Four robot cables pass through a bore and twist beyond it. A slit rubber block grips them at the bore's mouth, and this part squeezes that block. The same part is used at two places on each robot, so we need 300 a year.

Measured from the bore's centre:
- The block's seat is 50 mm across and 18 mm deep. The rubber is 53 mm across and 20 mm thick before squeezing.
- The cables fill a circle of 30 mm.
- Four M6 threads lie on a 70 mm circle, at 0, 90, 180 and 270°.
- At one of the places, four screw heads, 10 mm across and 6 mm high, stand on a 78 mm circle at 45° to those threads. The flange there is 92 mm across.

The surroundings are indoor air with oil mist. A mechanic must be able to undo it to change a cable.

This is a flat clamp plate, and the other screw heads decide its outline. Their inner edges lie 39 - 5 = 34 mm from the centre, just where a round plate covering the 70 mm bolt circle would hit them. A 66 mm square, turned so that its corners carry the screws, has its flats at 33 mm and passes the heads by 1 mm. With 9 mm corner radii, 4.6 mm of steel remains outside each 6.6 mm hole.

The opening is 36 mm. It clears the cables by 3 mm all round and still covers a 7 mm ring of rubber. Pulling the plate down flat presses the 20 mm block into its 18 mm seat.

At 5 mm thick, it is cut from S235 by laser, holes included, so nothing is left to machine. Tumbling removes edges that could nick a cable, and zinc plating protects it.

The part in build123d (millimetres):

```python
"""Elbow gland."""

import math
from collections import namedtuple
from functools import cache
from build123d import *

CLEAR = {3: 3.4, 4: 4.5, 5: 5.5, 6: 6.6, 8: 9, 10: 11, 12: 13.5, 16: 17.5, 20: 22, 24: 26}


def polar(r, angle):
    return r * math.cos(math.radians(angle)), r * math.sin(math.radians(angle))


def ring(d, count, start=None):
    """Places on a bolt circle; they straddle +x unless a start angle is given."""
    return [polar(d / 2, (180 / count if start is None else start) + 360 * k / count) for k in range(count)]


Gland = namedtuple("Gland", "seat opening side circle")  # a grommet's counterbore, and the square plate that squeezes it there
ELBOW_GLAND = Gland(50, 36, 66, 70)
GLAND_THICK = 5


def gland_spots(gland):
    return ring(gland.circle, 4, 0)


def gland_sketch(gland):
    with BuildSketch() as plate:
        RectangleRounded(gland.side, gland.side, 9, rotation=45)
        Circle(gland.opening / 2, mode=Mode.SUBTRACT)
        with Locations(*gland_spots(gland)):
            Circle(CLEAR[6] / 2, mode=Mode.SUBTRACT)
    return plate.sketch


@cache
def make_elbow_gland():
    with BuildPart() as plate:
        extrude(gland_sketch(ELBOW_GLAND), GLAND_THICK)
    return plate.part


result = make_elbow_gland()
```
